This cover closes the gear train on the right side of a toy robot and carries the outer bearings of two wheels; x runs to the tail and y up from midway between the axles, z outward from the robot's middle. At x = ±40, y = 0 turn sleeves 10.7 mm across, with 17.4 mm flanges ending at z = 26.3 and up to 91 N across them; six 2 mm gear pins need steadying at (-44.8, 16.5), (-32.5, 14.3), (-20, 14.3), (-20, 0), (0, 0) and (20, 0), their tips at z = 22.6, 24.5, 27.3, 27.2, 26.5 and 25.8. The inner wall meets it at z = 14 with 4 mm posts at (-48.5, -19.7), (16, 16.3) and (15, -15.5), a motor shaft reaches z = 21.6 at (-52.1, 6.4), an oval trim of 24 × 36 mm sits at (-64.9, 12.7), z = 23.5, and the front wheel's hub turns beyond z = 38.3. The body's shell lies 0.25 mm outside the cover's plain walls, and one of the shell's screw posts, up to 7.3 mm thick, passes through the cover at (-9, 23.5).

Bearings, pin supports and cover are one ABS moulding, so their positions come from one mould. The plain walls are 1.5 mm.

Over each axle a conical drum rises to z = 36.7. Inside it the sleeve runs in a bore 9.4 mm long, with about 0.1 mm of play all round. The pressure is 91 / (10.7 × 9.4) = 0.9 MPa on average, low enough for greased plastic. The bore's inner end leaves the sleeve's flange 0.3 mm of end play. The face on top is sunk to z = 36.0, and the wheel's load passes through the ring under it, which joins the bearing's tube to the drum. A hollow that kept 1.5 mm below the drum's rim would end at z = 35.2 and leave this ring only 0.8 mm thick, so the hollow round the tube ends at z = 34.5 and the ring is 1.5 mm thick.

Each gear pin ends in a blind hole in its own post. The holes are 2.15 mm, and 2.3 mm for the three pins in the row between the axles, where shrinkage over the longer distance needs room.

The screws sit in deep wells over the three posts, and each well centres its post. The trim gets a sunk seat with a peg hole and a screw hole.

Everything points along z, so that the mould opens and shuts without slides. The front wall runs through the two posts under the trim's seat, which stand mostly inside it, and the parts inside and outside taper opposite ways by 0.7°. The outer parts widen toward z = 14. Inside the cover that would add 0.1 mm a side over 8 mm and catch on the core, so the inner parts are narrowest at z = 14.

The ribs and studs outside are styling. Solid, they would be 3 to 4 mm thick on a 1.5 mm wall, and the boss round the lowest screw, the block and the web beside it and the tab behind the rear ribs up to 5 mm with the wall; they would show sink marks and cool slowly. So all of them are cored from inside, to walls of 1 to 1.5 mm, and about 2 mm where two of them meet. The cores leave the drums' walls whole.

The model, in CadQuery:

```python
"""Right gear case, drawn with z outward as in the brief and mirrored at the end, so that the result lies at negative z.

The dish is the brief's trim, the collar its sleeve and the frame its inner wall.
"""

import math
import cadquery as cq

AXLES = {"front": -40, "rear": 40}
WALL = 1.5
DRAFT = 1
CORE_DRAFT = 0.7  # on ribs, posts and bores
WINDOW_DRAFT = 3  # on the edges of hidden openings
PLAY, FIT = 0.1, 0.15  # clearances: the least, and that of pegs, keys, slots and the ends of gears
PASS_D = 2.3
WELL_D = 4.3
BOSS_D = 4
TUBE_D = 6.6
SPIGOT = 1.2
WELL_FLOOR = 2.6
PEG_D, PEG_BOSS_D = 2.4, 4.4
HULL = [(-92, (20.6, 36.4), (26.4, 27.4), (25.2, -19.5), (22.6, -28.6), 3.8),
        (-50, (21, 34.1), (29.8, 24.3), (28, -17.5), (22, -28.6), 2.4),
        (15, (19.4, 27.5), (29, 18.8), (27, -14.3), (19, -26.3), 1.8),
        (76, (15.4, 18.9), (25, 11.1), (23, -9.2), (15.7, -19.8), 1.3)]
ROOF_CROWN, BELLY_CROWN, ROOF_BULGE, CHAMFER_BULGE = 0.9, 0.45, 0.12, 0.35
SHELL_SCREWS = [(60.5, 15.2), (58, -14), (-9, 23.5), (-70.6, -22.3)]
CASE_INSET, CASE_X = WALL + 0.25, (-66.7, 54.3)
FRAME_IN, FRAME_OUT = 12.6, 14
DRUM_R, DRUM_SHOULDER, DRUM_TOP_R, DRUM_TOP, DRUM_SUNK = 12.8, 33.3, 8, 36.7, 0.7
DISH_AT = (-64.9, 12.7)
DISH = (11.9, 17.9)
DISH_SEAT = 23.5
DISH_SCREW_Y, DISH_PEG_Y, DISH_SPIGOT = -7, 7, 2.5
DISH_POCKET = (DISH[0] + 0.4, DISH[1])  # with room for the stub of the dish's gate
STUDS, STUD_R = [((-26.3, 12.6), 32.5), ((25.4, 11.8), 30.8)], 4.4
FRONT_RIBS = dict(x=-50.2, pitch=6.3, width=4.6, rake=0.22, section=[(26.4, 22), (26.2, 29.5), (19.5, 32.3), (11.5, 32.6), (11.3, 22)],
                  core_width=2, core=[(24.9, 22), (24.7, 28.5), (19.2, 30.8), (12.6, 31), (12.4, 22)])  # the core is the room inside each rib
REAR_RIBS = dict(x=32, pitch=6.3, width=3.5, rake=0, section=[(21.3, 16), (21.1, 26.4), (15, 29.4), (9, 29.8), (8.8, 16)],
                 core_width=1.5, core=[(19.7, 15), (19.5, 25.5), (14.6, 27.9), (10.3, 28.2), (10.1, 15)])
LOW_BOSS, LOW_BOSS_R, LOW_BOSS_TOP = (-48.5, -19.7), 6.2, 29
CASE_PADS = [([(-62.5, -25.9), (-50, -25.9), (-50, -9), (-62.5, -9)], 20, 25.6),  # outline, foot and top: the block under the dish,
             ([(-54.2, -22), (-44, -19), (-42, -9), (-50, -4), (-58.6, -12)], 20, 27.6),  # the web from the low boss to the drum,
             ([(45.6, 8.6), (51.8, 8.6), (51.6, 13.3), (45.6, 13.3)], 20, 27.3)]  # and the tab behind the rear ribs
CASE_SCREWS = [(LOW_BOSS, 22), ((16, 16.3), 20), ((15, -15.5), 19)]  # place and parting
FINE, COARSE = 0.5, 0.8  # modules
PINION, WHEEL, ROW = 10, 40, 25  # teeth
SHIFT = 0.4
WHEEL_FORM = (-SHIFT, 1.1, 1.25)
MOTOR_PINION_FORM = (0.3, 0.7, 1.35)  # shift, head and foot, in modules
GEAR_Z, GEAR_GAP, GEAR_FACE, FINAL_FACE, GEAR_H = 15.4, 0.6, 1.3, 2, 5  # where the first gear begins, then the gaps, faces and height
GEAR_STEP = GEAR_FACE + GEAR_GAP
ROW_Z, ROW_FACE, ROW_STEP = GEAR_Z + 2 * GEAR_STEP + FINAL_FACE + GEAR_GAP, 3.2, 0.7  # each idler lies a step further in, as the body narrows
PIN_D, PIN_L, PIN_PROUD, PIN_END_ROOM = 2, 12, 2.2, 0.4
MOTOR_SHAFT_L = 9
PINION_Z = 14.6


def toward(start, distance, angle):
    return start[0] + distance * math.cos(math.radians(angle)), start[1] + distance * math.sin(math.radians(angle))


IDLERS = [(k * COARSE * ROW, 0) for k in (-1, 0, 1)]
FINE_CENTRES = FINE * (PINION + WHEEL) / 2
MOTOR_CENTRES = FINE_CENTRES + FINE * (MOTOR_PINION_FORM[0] + WHEEL_FORM[0])
THIRD = toward(IDLERS[0], COARSE * ((PINION + ROW) / 2 + SHIFT), 90)
SECOND = toward(THIRD, FINE_CENTRES, 180)
FIRST = toward(SECOND, FINE_CENTRES, 170)
MOTORS = {1: toward(FIRST, MOTOR_CENTRES, 150), -1: toward(FIRST, MOTOR_CENTRES, 234)}  # left above, right below
SPANS = [*[(GEAR_Z + k * GEAR_STEP, GEAR_Z + k * GEAR_STEP + GEAR_H) for k in range(2)], (GEAR_Z + 2 * GEAR_STEP, ROW_Z + ROW_FACE + PLAY),
         *[(ROW_Z - k * ROW_STEP, ROW_Z - k * ROW_STEP + ROW_FACE) for k in range(len(IDLERS))]]  # where each gear begins and ends
PINS = [(at, top + PIN_PROUD - PIN_L) for at, (_, top) in zip((FIRST, SECOND, THIRD, *IDLERS), SPANS)]  # place and foot
END_PLAY = (0.2, 0.3)  # inward and outward
AXLE_GEAR_Z = ROW_Z - 0.5
AXLE_GEAR_FACE = 3.4
CLUTCH_Z = AXLE_GEAR_Z + AXLE_GEAR_FACE
CLUTCH_T = 1.6
COLLAR_R = 5.35


def inset(points, by):
    """A closed outline moved inward."""
    turn = math.copysign(1, sum(a[0] * b[1] - a[1] * b[0] for a, b in zip(points, points[1:] + points[:1])))
    out = []
    for a, b, c in zip(points[-1:] + points[:-1], points, points[1:] + points[:1]):
        m, n = (cq.Vector(p[1] - q[1], q[0] - p[0]).normalized() * turn for p, q in ((a, b), (b, c)))
        out.append((cq.Vector(*b) + (m + n) * (by / (1 + m.dot(n)))).toTuple()[:2])
    return out


def rise(height, angle):
    return abs(height) * math.tan(math.radians(angle))


def drafted(points, z0, z1, draft=DRAFT):
    """An outline at z0, drawn to z1 with draft."""
    return (
        cq.Workplane("XY", origin=(0, 0, z0))
        .polyline(points).close()
        .workplane(offset=z1 - z0)
        .polyline(inset(points, rise(z1 - z0, draft))).close()
        .loft(ruled=True)
    )


def turned(profile, at=(0, 0)):
    """A profile of (radius, z), revolved about an upright axis."""
    return cq.Workplane("XZ", origin=(*at, 0)).polyline(profile).close().revolve(360, (0, 0), (0, 1))


def post(at, d, root, tip, draft=CORE_DRAFT):
    """A round post, or the pin that cores a hole; d is at its tip."""
    return turned([(0, root), (d / 2 + rise(tip - root, draft), root), (d / 2, tip), (0, tip)], at)


def hole(at, d, mouth, floor, lead_in=0.3, draft=CORE_DRAFT):
    """A cored hole with a lead-in; d is at its mouth."""
    way = math.copysign(1, floor - mouth)
    return turned([(0, mouth), (d / 2 + lead_in, mouth), (d / 2, mouth + way * lead_in), (d / 2 - rise(floor - mouth - way * lead_in, draft), floor), (0, floor)], at)


def screw_well(at, parting, top):
    """The bores of a screw well: the seat of the boss's spigot, the passing hole and the room for the head."""
    seat = BOSS_D / 2 + PLAY
    return turned([(0, parting - 1), (seat + 0.2, parting - 1), (seat + 0.2, parting), (seat, parting + 0.3), (seat, parting + SPIGOT), (PASS_D / 2, parting + SPIGOT),
                   (PASS_D / 2, parting + WELL_FLOOR), (WELL_D / 2, parting + WELL_FLOOR), (WELL_D / 2 + rise(top - parting, CORE_DRAFT), top), (0, top)], at)


def rectangle(x0, x1, y0, y1):
    return [(x0, y0), (x1, y0), (x1, y1), (x0, y1)]


def trunk(wall):
    """The body's half, lofted through its eight-sided sections and set in by a wall."""
    sections = []
    for x, roof, shoulder, hip, belly, bulge in HULL:
        corners = inset([(-4, roof[1] + ROOF_CROWN * 1.1), roof, shoulder, hip, belly, (-4, belly[1] - BELLY_CROWN * 1.2)], wall)
        p = [corner[::-1] for corner in corners]
        sections.append(
            cq.Workplane("YZ", origin=(x, 0, 0))
            .moveTo(*p[0])
            .sagittaArc(p[1], -ROOF_BULGE)
            .sagittaArc(p[2], -CHAMFER_BULGE)
            .sagittaArc(p[3], -bulge)
            .lineTo(*p[4])
            .lineTo(*p[5])
            .close()
            .val()
        )
    return cq.Workplane(obj=cq.Solid.makeLoft(sections))


def case_form(wall=0.0):
    """The gear case with its two axle drums; with a wall, the room inside it."""
    form = trunk(CASE_INSET + wall).intersect(drafted(rectangle(CASE_X[0] + wall, CASE_X[1] - wall, -40, 40), FRAME_IN, 40))
    for x in AXLES.values():
        form = form.union(turned([(0, 20), (DRUM_R - wall + 0.2, 20), (DRUM_R - wall, DRUM_SHOULDER - wall / 2), (DRUM_TOP_R - wall / 3, DRUM_TOP - wall), (0, DRUM_TOP - wall)], (x, 0)))
    return form


def dish_seat(grow=0.0):
    z0, z1 = DISH_SEAT - grow, 40
    low, high = (grow + 0.25 + rise(z - DISH_SEAT, WINDOW_DRAFT) for z in (z0, z1))
    return (
        cq.Workplane("XY", origin=(*DISH_AT, z0))
        .ellipse(DISH_POCKET[0] + low, DISH_POCKET[1] + low)
        .workplane(offset=z1 - z0)
        .ellipse(DISH_POCKET[0] + high, DISH_POCKET[1] + high)
        .loft(ruled=True)
    )


def shell_post_hole(side):
    return post(SHELL_SCREWS[2], (BOSS_D if side > 0 else TUBE_D) + 0.8, 34, FRAME_IN - 0.1, WINDOW_DRAFT)


DISH_SCREW, DISH_PEG = ((DISH_AT[0], DISH_AT[1] + y) for y in (DISH_SCREW_Y, DISH_PEG_Y))
DISH_SCREW_Z = DISH_SEAT - DISH_SPIGOT - WALL
DISH_POSTS = [(DISH_PEG, PEG_BOSS_D), (DISH_SCREW, TUBE_D)]


def side_ribs(ribs, width, section):
    """A row of three ribs, or of the rooms inside them."""
    top = ribs["section"][0][0]
    bar = cq.Workplane("YZ").polyline(section).close().extrude(80, both=True)
    row = []
    for k in range(3):
        x = ribs["x"] + k * ribs["pitch"]
        foot, tip = [
            [(x + ribs["rake"] * (top - y) + way * (width / 2 - rise(z - FRAME_OUT, DRAFT)), y) for way, y in ((-1, 0), (1, 0), (1, 30), (-1, 30))]
            for z in (FRAME_OUT, 34)
        ]
        flanks = (
            cq.Workplane("XY", origin=(0, 0, FRAME_OUT))
            .polyline(foot).close()
            .workplane(offset=34 - FRAME_OUT)
            .polyline(tip).close()
            .loft(ruled=True)
        )
        row.append(flanks.intersect(bar))
    return row


def side_hollows():
    """The room inside the outer pads, low boss, ribs and studs, open toward the frame."""
    low_floor = LOW_BOSS_TOP - 2  # the low boss's sunk face
    hollows = cq.Workplane("XY")
    for points, foot, top in CASE_PADS:
        hollows = hollows.union(drafted(inset(points, WALL), foot, top - WALL))
    hollows = hollows.union(post(LOW_BOSS, 2 * (LOW_BOSS_R - WALL), 19, low_floor, DRAFT))
    hollows = hollows.cut(post(LOW_BOSS, 2 * LOW_BOSS_R, 34, low_floor - WALL))  # keeps a full wall under the sunk face
    for ribs in (FRONT_RIBS, REAR_RIBS):
        for core in side_ribs(ribs, ribs["core_width"], ribs["core"]):
            hollows = hollows.union(core)
    for at, top in STUDS:
        hollows = hollows.union(post(at, 2 * (STUD_R - WALL), 20, top - 1.2 - WALL))
    for x in AXLES.values():
        hollows = hollows.cut(post((x, 0), 2 * DRUM_R, DRUM_SHOULDER, FRAME_OUT))  # the drums keep their walls
    return hollows


def gear_case(side):
    room = case_form(WALL).union(side_hollows())
    for x in AXLES.values():
        room = room.cut(post((x, 0), 2 * (COLLAR_R + WALL), DRUM_TOP, CLUTCH_Z + CLUTCH_T + END_PLAY[1]))
        room = room.cut(post((x, 0), 2 * DRUM_R, DRUM_TOP, DRUM_TOP - DRUM_SUNK - WALL))  # a full wall under the sunk face joins tube and drum
    for (at, _), (_, top) in zip(PINS, SPANS):
        room = room.cut(post(at, BOSS_D, 33, top + FIT))
    for at, parting in CASE_SCREWS:
        room = room.cut(post(at, TUBE_D, 33, parting))
    room = room.cut(dish_seat(WALL))
    for at, d in DISH_POSTS:
        room = room.cut(post(at, d, DISH_SEAT, FRAME_OUT - 1))  # the inner parts, narrowest at the frame to leave the core

    case = case_form().union(post(LOW_BOSS, 2 * LOW_BOSS_R, 19, LOW_BOSS_TOP, DRAFT))
    for pad in CASE_PADS:
        case = case.union(drafted(*pad))
    for ribs in (FRONT_RIBS, REAR_RIBS):
        for rib in side_ribs(ribs, ribs["width"], ribs["section"]):
            case = case.union(rib)
    for at, top in STUDS:
        case = case.union(turned([(0, 25), (STUD_R + 0.1, 25), (STUD_R, top - 0.6), (STUD_R - 0.8, top), (STUD_R - 1.5, top), (STUD_R - 2, top - 1.2), (0, top - 1.2)], at))
        case = case.union(cq.Workplane("XY", origin=(*at, top - 1.2)).box(2 * STUD_R - 3.4, 1.4, 1.2))
    for at, d in DISH_POSTS:
        case = case.union(post(at, d, FRAME_OUT - 1, DISH_SEAT))  # the parts outside the front wall; the room shapes the inner ones
    case = case.cut(room)
    case = case.cut(cq.Workplane("XY").rect(300, 200).extrude(FRAME_OUT))
    for x in AXLES.values():
        bore = COLLAR_R + PLAY
        case = case.cut(turned([(0, CLUTCH_Z), (bore + 0.7, CLUTCH_Z + CLUTCH_T - 0.2), (bore, CLUTCH_Z + CLUTCH_T + 0.5), (bore - 0.1, DRUM_TOP - DRUM_SUNK), (DRUM_TOP_R - 1.1, DRUM_TOP - DRUM_SUNK), (DRUM_TOP_R - 0.9, DRUM_TOP), (0, DRUM_TOP)], (x, 0)))
    case = case.cut(turned([(0, LOW_BOSS_TOP), (LOW_BOSS_R - 1.4, LOW_BOSS_TOP), (LOW_BOSS_R - 2.2, LOW_BOSS_TOP - 2), (0, LOW_BOSS_TOP - 2)], LOW_BOSS))
    for (at, foot), (_, top) in zip(PINS, SPANS):
        case = case.cut(hole(at, PIN_D + (2 * FIT if at in IDLERS else FIT), top + FIT, foot + PIN_L + PIN_END_ROOM, lead_in=0.4))  # the far, coarse gears' pins have room for shrinkage
    case = case.cut(post(MOTORS[side], PIN_D + 1.4, PINION_Z, FRAME_IN + MOTOR_SHAFT_L + 1))  # room for the end of the motor's shaft
    for at, parting in CASE_SCREWS:
        case = case.cut(screw_well(at, parting, 34))
    return (
        case.cut(dish_seat())
        .cut(hole(DISH_PEG, PEG_D + FIT, DISH_SEAT, FRAME_OUT + 3))
        .cut(hole(DISH_SCREW, BOSS_D + 2 * PLAY, DISH_SEAT, DISH_SEAT - DISH_SPIGOT))
        .cut(post(DISH_SCREW, WELL_D, FRAME_OUT, DISH_SCREW_Z))
        .cut(post(DISH_SCREW, PASS_D, DISH_SCREW_Z, DISH_SEAT))
        .cut(shell_post_hole(side))
    )


part = gear_case(-1)

result = part.mirror("XY")
```
